This bed carries the belt-driven table axis of a benchtop machine. Datum: its middle, at the height of the ledges that it lies on; y runs to the rear.
- Two ledges begin at y = ±225; upright walls at ±241 limit the length. M5 threads at x = ±30, y = ±233, and a 5 mm dowel at x = 15, y = 233. The bed must be adjustable for squareness.
- Two 12 mm profile rails, 400 long, at x = ±30, M3 every 25 mm, their seats at height 18.
- The table's carriage passes over the bed, its underside at height 31 out to x = ±75; its blocks on the rails reach x = ±43.5.
- NEMA 23 motor from below at y = 195: pilot 38.1, holes on a 47.14 square.
- Idler plate at y = -195, on a face at height 6: M4 at y = -179 and -214.
- Deck sheets lie at height 10.5 from x = ±63.5 outward.
- End plates: M4 at x = ±50, height 25.
- Stop pins, 8 mm, at x = 30, y = ±208; home sensor, M3 at x = -2 and 8, y = 221, its lead from below at x = -5, y = 232.
- Load: 14 kg moving over 300 mm; sag under 0.1 mm. Belt pull 70 N.
- 400 a year.

Everything here runs lengthwise, so I extrude the section in 6063 and saw it to 480 mm, which leaves 1 mm at each end wall.

A 6 mm web takes motor and idler plate. Two ribs carry the rails. They are extruded 1.5 mm high and milled to 18 in the same set-up as the motor seat, so rails and belt come out parallel. One rib keeps a shoulder against which the first rail is pushed; the second rail is set from it.

Side walls 30 high, with thick upper edges, stiffen the bed and take the end plates' screws. With I about 127,000 mm⁴, 137 N at mid-span sags it 137 x 466³ / (48 x 69,000 x 127,000) = 0.03 mm. Small outer ledges hold the deck sheets.

The M5 screws pass through 6 mm holes, so the bed can swing about the dowel by some 0.5 mm at the far end, and is then clamped from above.

The part in build123d (millimetres):

```python
"""Y bed.

The origin lies on the motor's axis, at the height of the ledges. Here x runs forward to the idler (195 less the brief's y), y is the brief's x, and z points up.
Only BED_SCREWS and BED_PIVOT are written in the brief's x and y; within() converts them.
"""

from build123d import *

PITCH = {3: 0.5, 4: 0.7, 5: 0.8, 6: 1.0}  # metric coarse threads
CLEAR = {3: 3.4, 4: 4.5, 5: 5.5, 6: 6.6}  # ISO 273 clearance holes
SHEET = 1.5
DOWEL_SLIP = 5.02
DECK_Y = 240
DECK_Z = 125
MOTOR_P = 47.14
MOTOR_SEAT = 38.2
MOTOR_SCREWS = [(x * MOTOR_P / 2, y * MOTOR_P / 2) for x in (-1, 1) for y in (-1, 1)]
WEB = 6
HOME = 45
TRAVEL = 300
SPAN = 2 * HOME + TRAVEL
RAIL_Y, RAIL_L, RAIL_PITCH, RAIL_SEAT = 30, 400, 25, 18
RIB_IN, RIB_OUT, SEAT_STOCK = 19.5, 38, 1.5
RAIL_12 = dict(w=12, h=8, waist=10, top=13, gap=3, block=(34.7, 27), steel=21.7, holes=(15, 20), deep=3.5, apart=58)
TENSIONER_SCREWS_X = (-16, 19)
SENSOR_X = -26
SENSOR_SCREWS_Y = (-2, 8)
SENSOR_WAY = (-37, -5)
SENSOR_WAY_D = 10
BUFFER_D = 14.5
PIN_PRESS = 7.98


def rail_holes(length, pitch):
    count = length // pitch
    return [(k - (count - 1) / 2) * pitch for k in range(count)]


RAIL_X = HOME + TRAVEL / 2
RAIL_SCREWS = [(RAIL_X + x, y) for y in (-RAIL_Y, RAIL_Y) for x in rail_holes(RAIL_L, RAIL_PITCH)]
BUFFERS = [(RAIL_X + s * (RAIL_L + BUFFER_D + 1) / 2, RAIL_Y) for s in (-1, 1)]
BED_ENDS = (RAIL_X - DECK_Y, RAIL_X + DECK_Y)  # the bed's rear and front ends
BED_Z, BED_HALF, BED_WALL, BED_H, BED_LEDGE = 113, 63, 3, 30, 7
BED_PORT, BED_SCREW_Y, BED_SCREW_HOLE = (50, 25), 233, 6
BED_SCREWS = [(x, y) for x in (-RAIL_Y, RAIL_Y) for y in (-BED_SCREW_Y, BED_SCREW_Y)]
BED_PIVOT = (15, BED_SCREW_Y)  # the bed is swung about this dowel until the table runs square to the machine's cross axis, then screwed down from above
UP = (0, 0, 1)
DOWN = (0, 0, -1)
FRONT = (0, -1, 0)
HIGH = (Align.CENTER, Align.CENTER, Align.MAX)
Y_AXIS = Plane((0, RAIL_X, BED_Z), x_dir=FRONT, z_dir=UP)


def at(point, way=UP):
    """A place whose z axis points the given way."""
    return Location(Plane(origin=point, z_dir=way))


def on(z, points):
    return [(x, y, z) for x, y in points]


def within(frame, points):
    """Points of the machine, in the frame of an axis."""
    return [tuple(frame.to_local_coords(Vector(p))) for p in points]


def holes(points, way, d, depth):
    """Round holes into a face that looks the given way."""
    with Locations(*[at(p, way) for p in points]):
        Cylinder(d / 2, depth, align=HIGH, mode=Mode.SUBTRACT)


def tapped(points, way, d, depth):
    """Blind threads; the tap drill goes three pitches deeper."""
    holes(points, way, d - PITCH[d], depth + 3 * PITCH[d])
    holes(points, way, d, depth)


def box(x, y, z, mode=Mode.ADD):
    with Locations((sum(x) / 2, sum(y) / 2, sum(z) / 2)):
        Box(abs(x[1] - x[0]), abs(y[1] - y[0]), abs(z[1] - z[0]), mode=mode)


def rect(u, v, mode=Mode.ADD):
    with Locations((sum(u) / 2, sum(v) / 2)):
        Rectangle(abs(u[1] - u[0]), abs(v[1] - v[0]), mode=mode)


def soften(section, r=0.5):
    """Rounds the corners of an extruded section, as its die needs."""
    faces = section.face()
    return faces.fillet_2d(r, [v for v in faces.vertices() if sum(e.geom_type == GeomType.LINE and v.distance_to(e) < 1e-6 for e in faces.edges()) == 2])


def drive_seats(span, rail_screws, buffers, seat):
    """The motor's pilot and threads, the seats of the stop pins, the threads for rails, idler plate and sensor, and the hole for the sensor's lead."""
    holes([(0, 0, WEB + 1)], UP, MOTOR_SEAT, WEB + 1)
    holes(on(seat, MOTOR_SCREWS), UP, 4, seat)
    holes(on(seat, MOTOR_SCREWS), UP, CLEAR[4], seat - WEB - 1)
    tapped(on(seat, rail_screws), UP, 3, 8)
    holes(on(seat, buffers), UP, PIN_PRESS, seat)
    holes([(span + x, 0, WEB) for x in TENSIONER_SCREWS_X], UP, 4, WEB)
    holes([(SENSOR_X, y, WEB) for y in SENSOR_SCREWS_Y], UP, 3, WEB)
    holes(on(WEB, [SENSOR_WAY]), UP, SENSOR_WAY_D, WEB)


def twin_rail_seats():
    """Both seats are milled to one height; the first rail lies against a shoulder."""
    box(BED_ENDS, (-RAIL_Y - RAIL_12["w"] / 2, RIB_OUT), (RAIL_SEAT, RAIL_SEAT + SEAT_STOCK), Mode.SUBTRACT)
    drive_seats(SPAN, RAIL_SCREWS, BUFFERS, RAIL_SEAT)


def bed_section():
    ledge = DECK_Z - SHEET - BED_Z
    with BuildSketch() as section:
        rect((0, BED_HALF), (0, WEB))
        rect((RIB_IN, RIB_OUT), (0, RAIL_SEAT + SEAT_STOCK))
        rect((BED_HALF - BED_WALL, BED_HALF), (0, BED_H))
        rect((BED_HALF, BED_HALF + BED_LEDGE), (ledge - BED_WALL, ledge))
        rect((BED_PORT[0] - 4.5, BED_HALF), (2 * BED_PORT[1] - BED_H + 1, BED_H))  # takes the end plate's screw
        mirror(about=Plane.YZ)
    return soften(section.sketch)


with BuildPart() as part:
    with BuildSketch(Plane.YZ.offset(BED_ENDS[0])):
        add(bed_section())
    extrude(amount=2 * DECK_Y)
    twin_rail_seats()
    for s, x in zip((-1, 1), BED_ENDS):
        tapped([(x, y * BED_PORT[0], BED_PORT[1]) for y in (-1, 1)], (s, 0, 0), 4, 10)
    holes(within(Y_AXIS, on(BED_Z, BED_SCREWS)), DOWN, BED_SCREW_HOLE, RAIL_SEAT)
    holes(within(Y_AXIS, on(BED_Z, [BED_PIVOT])), DOWN, DOWEL_SLIP, WEB)

result = part.part
```
